Front half of a toy robot's body, 50,000 a year, seen by every buyer. The toy weighs about 0.5 kg and falls 0.7 m. Datum: floor under the middle, x across, y back, z up.

- Back half, ABS: seam y 0, x ±48, z 112 to 208. Four 2.6 mm thread-forming screws at (±36, 198.3) and (±39, 121), 8 mm long, clamp its 1.6 mm seats onto this half at y −19.5 and reach 6.4 mm further.
- Arms: 10 mm journals at z 174.5 out to x ±56.2; 6 mm necks at x ±38 to ±39.3; 9.6 mm cups between them. Both axes lie on the seam.
- Head: neck 54.6 mm wide, 16 mm deep, hooks under the roof at z 206.2. The motor and its clip rise through the roof, x −13.6 to 13, forward to y −15.
- Legs: x to ±30, front y −19 (−20.2 at x ±16.5 to ±23), swinging 8.7° about (−15, 125). Gaps under 5 mm.
- Gearbox between the legs: x ±13.6, front y −18.5, down to z 111.
- Chest plate, 0.3 mm steel: back face y −29.7, half width 43.2 at z 194.3, 30.9 at z 129.7; 3.6 mm fold-over tabs at x ±39.2 above, ±20 below; 5 mm port at (0, 149.8).
- Gun panel behind it: opening 69 by 36 mm up to z 190, 2.1 mm peg holes at (±33, 155.4).

The shell has to take a fall and carry many small interfaces, so it is moulded in ABS with a 1.6 mm wall. Everything opens along y from a parting at the seam, and the gate hides under the bottom rim. The brow slopes 41.1°, so its slats' flanks taper 50°, which leaves the upper ones 1.1° of draft. At 44° they would lean back 4.9° against the pull, an undercut of 0.09 mm.

The shoulder bearings lie on the seam, so each half moulds half of a 10.2 mm hole, and an inner bulkhead holds half of a 6.2 mm one. Arms are laid in, not threaded through. A rib braces each bulkhead to the side wall.

The chest is a flat recess, so the plate lies below the rim and its outer edges are covered. The edge of its gun opening is not: it stands 0.3 mm past the shell's, and a fingertip reaches it above the gun panel. Nor is the rim of its port, which stands 0.3 mm proud of the plate. Both must be deburred before the plate is fitted. Slots let its tabs through to fold behind the wall, and two 2 mm pegs place the gun panel.

The screw bosses are 5.2 mm across with 2.1 mm pilots. The upper two pilots are 7.5 mm deep, which leaves 1.1 mm beyond the screw's tip. At that depth the two lower bosses would be solid for about 6 mm beyond their pilots, some 5.5 mm thick on a 1.6 mm wall, and would leave sink marks on the face that buyers see. Their pilots are therefore cored 13 mm deep, which leaves about 1.4 mm of wall at its thinnest. Round the core these bosses are still 1.9 mm thick, so the face has a fine texture below the brow to hide what sink is left. The leg opening stands 2.6 mm in front of the legs and follows their ribs. That lets them swing and keeps the gap just under 5 mm.

The model, in CadQuery:

```python
"""Torso front."""

import math
import cadquery as cq

DRAFT = 1
CORE_DRAFT = 0.6
PILOT_D = 2.1
BOSS_D = 5.2
STUD_D = 2
WALL = 1.6
TORSO_BOTTOM, TORSO_TOP, TORSO_HALF = 112, 208, 48
TORSO_BACK = 32
BROW, RIM_TOP, RIM_BOTTOM, BELLY = (-20.5, 207.6), (-32.3, 197.3), (-37.7, 123.5), (-28.5, 112.4)  # front profile, y and z
SLAT_Z, SLAT_X = (199, 201.4), (4.6, 40.8)
BAND_X, BAND_TOP, BAND_NOTCH = (8.5, 35.2), 121.6, 120.4
JET, JET_D, JET_FRONT = (50, 116.8), 7.4, -24  # the two lower corner bosses
SHOULDER_Z, SHOULDER_X = 174.5, 56.2
SHOULDER_STEPS = [(22, 51.3), (20, 54.2), (18.2, SHOULDER_X)]  # radius and x of each step
TORSO_SCREWS = [(x * side, z) for x, z in ((36, 198.3), (39, 121)) for side in (1, -1)]
TORSO_SCREW_Y = -19.5
NECK_SLOT = (27.5, 8.2)  # half width and half depth
PLATE_Y, PLATE_T = -30, 0.3
PLATE_TOP, PLATE_BOTTOM = (43.2, 194.3), (30.9, 129.7)  # half width and z
OPENING = [(26.7, 153.6), (34.5, 163.2), (34.5, 190)]
PLATE_TABS = [(39.2, PLATE_TOP[1]), (20, PLATE_BOTTOM[1])]
TAB_W = 3.6
PORT_Z = 149.8
PORT_D = 5
PLATE_SEAT = PLATE_Y + PLATE_T
PANEL_SEAT = PLATE_SEAT + WALL
PANEL_PEGS = [(-33, 155.4), (33, 155.4)]
ARM_X = 56.6
JOURNAL_D = 10
NECK_D = 6
BULKHEAD_X = (38, 39.3)
BULKHEAD_HALF = 5.2
CUP_D = 9.6
LEG_STEP = 16.5
LEG_RIB = 23
LEG_FRONT = -19
LEG_RIB_H = 1.2
FRONT_GAP = 2.6  # where a leg enters the torso; it does not open to 5 as the leg swings
BOX_FRONT = -18.5


def both_sides(half):
    """A symmetric outline from its right half."""
    return [*half, *((-x, y) for x, y in reversed(half))]


def post(y, length, spots, d, taper):
    """Round posts or holes of diameter d at y, running forward; taper narrows them toward the end."""
    cone = cq.Solid.makeCone(d / 2, d / 2 - length * math.tan(math.radians(taper)), length)
    return cq.Workplane("XZ", origin=(0, y, 0)).pushPoints(spots).eachpoint(lambda loc: cone.moved(loc), True)


def faceted(facets, inside, wall=0):
    """The symmetric body bounded by flat facets, three points each, set in by wall."""
    block = cq.Workplane("XY", origin=inside).box(400, 400, 400)
    for side in (1, -1):
        for facet in facets:
            a, b, c = (cq.Vector(side * x, y, z) for x, y, z in facet)
            normal = (b - a).cross(c - a).normalized()
            normal = normal * math.copysign(1, normal.dot(a - cq.Vector(*inside)))
            if side > 0 or abs(normal.x) > 1e-6:
                plane = cq.Plane(origin=a - normal * wall, normal=normal)
                block = block.intersect(cq.Workplane(plane).rect(2000, 2000).extrude(-2000))
    return block


def across(p, q):
    """The facet along x through two points of a side profile."""
    return (0, *p), (10, *p), (0, *q)


def upright(p, q):
    """The facet along z through two points of a plan."""
    return (*p, 0), (*p, 10), (*q, 0)


def keep_front(body):
    """Keeps what lies in front of the seam at y = 0."""
    return body.intersect(cq.Workplane("XY", origin=(0, -100, 160)).box(400, 200, 400))


def torso_facets():
    """The torso's outer facets in front of the seam."""
    y = -29
    return [across((0, TORSO_TOP), BROW), across((0, TORSO_BOTTOM), BELLY),
            upright((TORSO_HALF, 0), (46.7, y)), ((37, 0, TORSO_TOP), (TORSO_HALF, 0, 202.3), (36.2, y, 207.4)),
            ((TORSO_HALF, 0, 122), (45, 0, TORSO_BOTTOM), (46.7, y, 122.4)),
            across(BROW, RIM_TOP), across(RIM_TOP, RIM_BOTTOM), across(RIM_BOTTOM, BELLY),
            ((45.9, *RIM_TOP), (35.6, *RIM_BOTTOM), (46.7, y, 122.4))]


def chest_recess(wall=0):
    top, bottom = (PLATE_TOP[0] + 0.2, PLATE_SEAT, PLATE_TOP[1] + 0.3), (PLATE_BOTTOM[0] + 0.2, PLATE_SEAT, PLATE_BOTTOM[1] - 0.3)
    return faceted([upright((0, PLATE_SEAT), (10, PLATE_SEAT)), upright((0, -42), (10, -42)), across(top[1:], (-32.5, 195.9)),
                    across(bottom[1:], (-37.5, 125.3)), (top, bottom, (34.4, -37.5, 125.3))], (0, -35, 160), -wall)


def add_torso_bosses(body, wall=0):
    """Adds the stepped shoulders and the corner bosses, or the room inside them."""
    steps, reach = [(0, 44)], 44
    for radius, x in SHOULDER_STEPS:
        steps += [(radius - wall, reach), (radius - wall - 0.1, x - wall - (0.9 if x == SHOULDER_X else 0.1))]
        reach = x - wall
    steps += [(JOURNAL_D / 2 - 1, SHOULDER_X - wall + 0.1), (0, SHOULDER_X - wall + 0.1)]
    end = JET_FRONT + wall
    for hand in (1, -1):
        shoulder = (
            cq.Workplane("XY", origin=(0, 0, SHOULDER_Z))
            .polyline([(hand * x, r) for r, x in steps]).close()
            .revolve(360, (0, 0), (1, 0))
        )
        jet = (
            cq.Workplane("XY", origin=(hand * JET[0], 0, JET[1]))
            .polyline([(0, 0), (JET_D / 2 + 0.9 - wall, 0), (JET_D / 2 - wall, end), (0, end)]).close()
            .revolve(360, (0, 0), (0, 1))
            .faces("<Y").edges().fillet(0.3 if wall else 1)
        )
        body = body.union(shoulder).union(jet)
        if not wall:
            web = (
                cq.Workplane("XZ")
                .center(hand * (42 + JET[0]) / 2, JET[1] + 0.4)
                .rect(JET[0] - 42, 5.2)
                .extrude(-JET_FRONT - 1, taper=DRAFT)
            )
            body = body.union(web)
    return keep_front(body)


def cut_shoulder_bulkheads(room):
    """Half of each arm's inner bearing, braced to the side wall; cut from the room inside a shell."""
    back = cq.Workplane("ZX", origin=(0, -TORSO_BACK, 0))
    middle = (BULKHEAD_X[0] + BULKHEAD_X[1]) / 2
    bearings = (
        back.pushPoints([(SHOULDER_Z, middle), (SHOULDER_Z, -middle)])
        .rect(2 * (BULKHEAD_HALF + 0.28), BULKHEAD_X[1] - BULKHEAD_X[0] + 0.56)
        .extrude(TORSO_BACK, taper=0.5)
    )
    inner = BULKHEAD_X[0] + 0.2
    middle = (inner + TORSO_HALF) / 2
    braces = (
        back.pushPoints([(SHOULDER_Z, middle), (SHOULDER_Z, -middle)])
        .rect(1.6, TORSO_HALF - inner)
        .extrude(TORSO_BACK - CUP_D / 2 - 0.5, taper=0.5)
    )
    return room.cut(bearings).cut(braces)


def cut_torso_openings(body):
    """Shoulder bearings, neck slot and the opening for legs and gearbox, which follows the legs' ribs."""
    for hand in (1, -1):
        for start, end, d in ((TORSO_HALF, ARM_X, JOURNAL_D), (BULKHEAD_X[0] - 1, BULKHEAD_X[1] + 1, NECK_D)):
            body = body.cut(
                cq.Workplane("YZ", origin=(hand * start, 0, SHOULDER_Z)).circle(d / 2 + 0.1).extrude(hand * (end - start))
            )
    half, depth = NECK_SLOT
    neck = [(half + 0.2, 0), (half, -depth), (14.8, -depth), (14.5, -17)]
    body = body.cut(cq.Workplane("XY", origin=(0, 0, TORSO_TOP - 3)).polyline(both_sides(neck)).close().extrude(4))
    face = LEG_FRONT - FRONT_GAP
    front = [(31.9, 0), (31.4, face), (LEG_RIB + 0.8, face), (LEG_RIB + 0.7, face - LEG_RIB_H), (LEG_STEP - 0.7, face - LEG_RIB_H), (LEG_STEP - 0.9, BOX_FRONT - 0.2)]
    return body.cut(cq.Workplane("XY", origin=(0, 0, TORSO_BOTTOM - 1)).polyline(both_sides(front)).close().extrude(4))


def torso_front_skin():  # the mould gives it a fine texture below the brow
    skin = keep_front(faceted(torso_facets(), (0, -10, 160)))
    skin = skin.edges().filter(lambda e: e.BoundingBox().ymin < -1).fillet(0.8)
    band = faceted([across((-38, BAND_TOP - 0.6), (-30.4, BELLY[1] + 0.2)), across((-38, BAND_TOP - 0.4), (-34, BAND_TOP + 0.2)), upright((0, -27), (10, -27)),
                    across((-27, BELLY[1] + 0.15), (-31, BELLY[1] + 0.25)), ((BAND_X[1] + 0.6, -27, 112), (BAND_X[1], -30.4, 112), (32.2, -38, BAND_TOP))], (0, -30, 117))
    notch = faceted([upright((BAND_X[0] - 0.4, -27), (BAND_X[0] + 0.2, -38)), across((-38, BAND_NOTCH), (-34, BAND_NOTCH - 0.5))], (0, -30, 117))
    skin = skin.union(band.cut(notch))
    brow = cq.Plane(origin=(0, *RIM_TOP), xDir=(1, 0, 0), normal=(0, RIM_TOP[1] - BROW[1], BROW[0] - RIM_TOP[0]))
    for z in SLAT_Z:
        up = (z - RIM_TOP[1]) / brow.yDir.z
        for hand in (1, -1):
            slat = (
                cq.Workplane(brow).workplane(offset=-0.2)
                .center(hand * (SLAT_X[0] + SLAT_X[1]) / 2, up)
                .rect(SLAT_X[1] - SLAT_X[0], 2.6)
                .extrude(0.95, taper=50)  # under 48.9 the upper flanks would undercut the pull
            )
            skin = skin.union(slat)
    return add_torso_bosses(skin.cut(chest_recess()))


def make_torso_front():
    room = add_torso_bosses(faceted(torso_facets(), (0, -10, 160), WALL), WALL)
    room = room.cut(chest_recess(WALL))
    room = room.cut(post(TORSO_SCREW_Y, TORSO_SCREW_Y + 36, TORSO_SCREWS, BOSS_D, -DRAFT))
    room = cut_shoulder_bulkheads(room)

    front = cut_torso_openings(torso_front_skin().cut(room))
    front = front.cut(post(TORSO_SCREW_Y, 7.5, TORSO_SCREWS[:2], PILOT_D, CORE_DRAFT))
    front = front.cut(post(TORSO_SCREW_Y, 13, TORSO_SCREWS[2:], PILOT_D, CORE_DRAFT))  # the longer lower bosses, cored against sink marks

    seat = cq.Workplane("XZ", origin=(0, PANEL_SEAT, 0))
    opening = both_sides([(x + 0.3, z + 0.3 * (1 if z > 170 else -1)) for x, z in OPENING])
    front = front.cut(seat.polyline(opening).close().extrude(WALL).edges("|Y").fillet(1))
    front = front.cut(seat.pushPoints([(0, PORT_Z)]).circle((PORT_D - 0.4) / 2).extrude(WALL))
    for x, z in PLATE_TABS:
        inward = -1 if z > SHOULDER_Z else 1
        spots = [(x, z + inward * 0.4), (-x, z + inward * 0.4)]
        front = front.cut(seat.pushPoints(spots).rect(TAB_W + 0.6, 1.2).extrude(WALL))
    return front.union(seat.pushPoints(PANEL_PEGS).circle(STUD_D / 2).extrude(-2.5))


result = make_torso_front()
```
